- Top of a welded hydraulic oil tank, 282 × 560 mm outside, with 4 mm steel walls. The two long walls run on 6 mm past the short ones at each end. It is welded on, oil-tight.
- Datum: a corner where the outer faces of a long and a short wall meet; x along the short side, y along the long one.
- Return filter at (95, 450): a 100 mm bowl hangs through the lid, held by four M8 screws on a 130 mm circle.
- Breather at (80, 260) and level switch at (180, 235), both with M20 threads.
- A hand must get in to clean the tank, at the end near y = 0. A removable 6 mm cover with a gasket shuts that opening.
- There is no reaching inside for nuts.
- Oil, vibration, wash-down water. 120 a year.

With no nuts inside, every fitting screws into the lid itself, and that sets its thickness. At 8 mm an M8 has over six turns and the M20 fittings three. The 4 mm of the walls would give an M8 only three.

The lid is a flat mild-steel blank, laser-cut and tapped. It measures 294 × 572 mm, 6 mm past the walls' outer faces all round, so the fillet weld runs under its edge. Only the four ends of the long walls are flush with it; there the weld runs across the joint, or oil would seep out over the wall.

The filter's hole is 101 mm, 1 mm more than the bowl. The hand opening is 170 × 130 mm with 20 mm corners. Eight tapped M8 holes stand 15 mm outside its edge, 100 and 80 mm apart, which presses the gasket evenly. The screw holes go right through, so their threads are sealed with threadlocker.

CAD program (CadQuery, mm):

```python
"""Tank lid. The tank's datum corner is at x = 250, y = -60 here; the lid's underside is at z = 0."""

import cadquery as cq

TANK_X = (250, 532)
TANK_Y = (-60, 500)
FILTER_AT = (345, 390)
BREATHER_AT = (330, 200)
LEVEL_AT = (430, 175)
TANK_OPENING = (306, 476, -25, 105)
TANK_COVER_RIM = 30


def oblong(x0, x1, y0, y1, r, t):
    return (
        cq.Workplane("XY")
        .box(x1 - x0, y1 - y0, t, centered=False)
        .edges("|Z")
        .fillet(r)
        .translate((x0, y0, 0))
    )


TANK_LID_T, FILTER_D, FILTER_BOLTS = 8, 100, 130


def tank_cover_bolts():
    (x0, x1, y0, y1), out = TANK_OPENING, TANK_COVER_RIM / 2
    xs, ys = (x0 - out, (x0 + x1) / 2, x1 + out), (y0 - out, (y0 + y1) / 2, y1 + out)
    return [(x, y) for x in xs for y in ys if (x, y) != (xs[1], ys[1])]


(x0, x1), (y0, y1) = TANK_X, TANK_Y
lid = (
    oblong(x0 - 6, x1 + 6, y0 - 6, y1 + 6, 5, TANK_LID_T)
    .cut(oblong(*TANK_OPENING, 20, TANK_LID_T))
    .faces(">Z")
    .workplane(origin=(0, 0, 0))
    .pushPoints([FILTER_AT])
    .hole(FILTER_D + 1)
    .pushPoints(tank_cover_bolts())
    .hole(8)
    .pushPoints([BREATHER_AT, LEVEL_AT])
    .hole(20)
    .center(*FILTER_AT)
    .polarArray(FILTER_BOLTS / 2, 45, 360, 4)
    .hole(8)
)

result = lid
```
